This small fitting joins a toy radar dish to the top of its turning mast and forms the tilt pivot. Datum: the point where the level tilt axis crosses the mast's axis.

- Mast: plain 2 mm steel wire, ending 2.25 mm below the datum.
- The dish hangs on a wooden plate 3 mm thick, whose inner face is 2.8 mm from the mast's axis. A 2 x 8 mm self-tapping screw holds it, over a spring washer 5 mm across and 0.5 mm thick.
- The dish must stop at 40 degrees above level on either side of upright. The plate's eye may be opened to 2.15 mm radius for this, under the washer.
- A child may hold the dish while the drive pushes with up to 112 N mm. The gear teeth below bear about 85, so something here must give well before that. Normal turning needs under 1 N mm.
- Keep within 13 mm below the datum.
- 50,000 a year, pushed on by hand.

The fitting must hold at 1 N mm and let go well under 85, so its grip on the mast serves as the slipping clutch. The bore's crush ribs are only 2 mm long. In polypropylene they slip at about 25 to 30 N mm, by estimate to be tested.

The form is two crossed cylinders, moulded in one piece. A 5 mm stem reaches 7.4 mm down over the mast, and a 5.2 mm barrel, 5.6 mm long, takes the screw in a 1.6 mm pilot. After plate and washer, 4.5 mm of thread is left to bite.

The tilt stop hides in the plate's eye. It is a dog round the lower side of the screw, 2.05 mm in radius and spanning 140 degrees. It stands 2.4 mm high, so the washer clamps the 3 mm plate and never the dog.

The model, in CadQuery:

```python
"""Tee fitting. The dish's pivot runs along y through the origin; the mast enters from below. Its short ribs slip at about 25 N mm, under a third of what a crown tooth bears or the stalled motor gives."""

import math
import cadquery as cq

SHAFT_D = 2
BORE_D, BORE_DRAFT = 2.05, 0.6
CRUSH_RIBS, CRUSH_RIB_W, CRUSH_BORE_D = 3, 0.35, 1.9
TEE_GRIP = 2
LEAD_IN = 0.3
MAST_L = 46
MAST_PLAY = 0.25
COLLAR_L = 3
WHEEL_D = 30
AXLE_DROP = 10
AXLE_Z = WHEEL_D / 2
DECK_Z = AXLE_Z + AXLE_DROP  # underside
PIVOT_Z = 70
TEE_D, TEE_L, STEM_D, STEM_L = 5.2, 5.6, 5, 7.4
DOG_R = 2.05
DOG_H = 2.4
DOG_ANGLE = 140
CLEARANCE_D = 2.3
TEE_PILOT_D = 1.6
STEP_DEPTH = COLLAR_L + MAST_PLAY
MAST_BOTTOM = DECK_Z - STEP_DEPTH
STEM_BORE_TOP = MAST_BOTTOM + MAST_L - PIVOT_Z


def sector(plane, inner, outer, angle):
    """A ring's sector, centred on the plane's -y."""
    x, y = math.sin(math.radians(angle / 2)), -math.cos(math.radians(angle / 2))
    return (
        plane.moveTo(-outer * x, outer * y)
        .threePointArc((0, -outer), (outer * x, outer * y))
        .lineTo(inner * x, inner * y)
        .threePointArc((0, -inner), (-inner * x, inner * y))
        .close()
    )


def bore(bottom, top, grip):
    """The room for a 2 mm shaft, with a lead-in at its open end. grip: the ribs' from and to."""
    r = BORE_D / 2
    start, end = grip
    mouth = r + (start - bottom - LEAD_IN) * math.tan(math.radians(BORE_DRAFT))
    room = (
        cq.Workplane("XZ")
        .polyline([(0, bottom), (r + LEAD_IN, bottom), (mouth, bottom + LEAD_IN), (r, start), (r, top), (0, top)])
        .close()
        .revolve(360, (0, 0, 0), (0, 1, 0))
    )
    rib_plane = cq.Workplane("XY", origin=(0, 0, start))
    ribs = (
        rib_plane.polarArray(r, 90, 360, CRUSH_RIBS)
        .rect(r, CRUSH_RIB_W)
        .extrude(end - start)
        .cut(rib_plane.circle(CRUSH_BORE_D / 2).extrude(end - start))
    )
    return room.cut(ribs)


dog = (
    sector(cq.Workplane("XZ", origin=(0, TEE_L / 2, 0)), CLEARANCE_D / 2, DOG_R, DOG_ANGLE)
    .extrude(-DOG_H)
    .faces(">Y")
    .edges()
    .chamfer(LEAD_IN)
)

tee = (
    cq.Workplane("XZ")
    .circle(TEE_D / 2)
    .extrude(TEE_L / 2, both=True)
    .union(cq.Workplane("XY").circle(STEM_D / 2).extrude(-STEM_L))
    .cut(cq.Workplane("XZ").circle(TEE_PILOT_D / 2).extrude(TEE_L / 2, both=True))
    .edges("%CIRCLE")
    .filter(lambda e: e.radius() < SHAFT_D / 2)
    .chamfer(LEAD_IN)
    .union(dog)
    .cut(bore(-STEM_L, STEM_BORE_TOP, grip=(STEM_BORE_TOP - TEE_GRIP, STEM_BORE_TOP)))
)

result = tee
```
